A folding solar panel hangs from two hinges, and the frame member along its root passes their load into the panel; four are needed a year. The panel is 1,168 wide, with 0.3 mm skins bonded over a 24 mm core, and side members 20 mm wide that run through to the root. Each hinge grips the panel's root from both faces and is 80 wide, centred 355 mm from the panel's middle. Its two M5 screws pass through the panel 13 and 42 mm from the root edge. Cells start 57 mm from that edge. At launch the panel hangs with about 490 N on each hinge. Two springs swing it open later, and have put some 4.5 J into it when it meets its stops.

Honeycomb would crush under the hinge screws, so the member has to fill the whole strip that they pass through. I use rectangular tube of 6061-T6, 55 x 24 mm: as high as the core, and wide enough to take both screws with 13 mm from hole centre to edge while staying under the cell-free border. It isn't a stock size, so it has to be extruded to order. The walls are 2 mm, as the hinge clamps onto them through the thin skins. With 490 N on two screws, each through two walls, the holes bear 490 / (4 x 5 x 2) = 12 MPa, a small part of what the alloy bears. The jolt when the opening panel stops comes square to its face, and twists the tube instead. If the panel's own bending, with a stiffness of 8,100 N m² over 1.6 m, takes up the springs' 4.5 J, its root sees √(8 x 8,100 x 4.5 / 1.6) = 430 N m, or 215 N m at each hinge. That makes at most 215,000 / (2 x 53 x 22 x 2) = 46 MPa of shear in the tube, against about 140 MPa at yield. The ends are sawn square at 1,128 mm, to fit between the side members. Four 5.5 mm holes are drilled through, 14.5 mm to either side of the centre line.

The model, in OpenSCAD:

```openscad
// Panel root rail. The origin is the middle of the tube; x runs along it, and the panel's root edge lies at y = 27.5.

$fn = 96;
eps = 0.01;

CLEAR_M5 = 5.5;  // clearance hole
PANEL_L = 1632;
PANEL_W = 1168;
PANEL_BORDER = 55;
PANEL_ROOT = 930;
PANEL_CORE = 24;
PANEL_EDGE = 20;
ROOT_RAIL_WALL = 2;
ARM_SPAN = 710;
HINGE_R = 965;
CLIP_SCREWS = [[-22, 0], [7, 0]];

JAW_X = PANEL_ROOT - HINGE_R;
CLIP_BOLTS = [for (s = [-1, 1], c = CLIP_SCREWS) [c.x - JAW_X - PANEL_L / 2, s * ARM_SPAN / 2]];

// Rectangular tube along x, with square ends.
module tube(length, width, height, wall) {
    difference() {
        cube([length, width, height], center = true);
        cube([length + 2 * eps, width - 2 * wall, height - 2 * wall], center = true);
    }
}

difference() {
    tube(PANEL_W - 2 * PANEL_EDGE, PANEL_BORDER, PANEL_CORE, ROOT_RAIL_WALL);
    for (b = CLIP_BOLTS)
        translate([b.y, (PANEL_BORDER - PANEL_L) / 2 - b.x, 0])
            cylinder(d = CLEAR_M5, h = PANEL_CORE + 2 * eps, center = true);
}
```
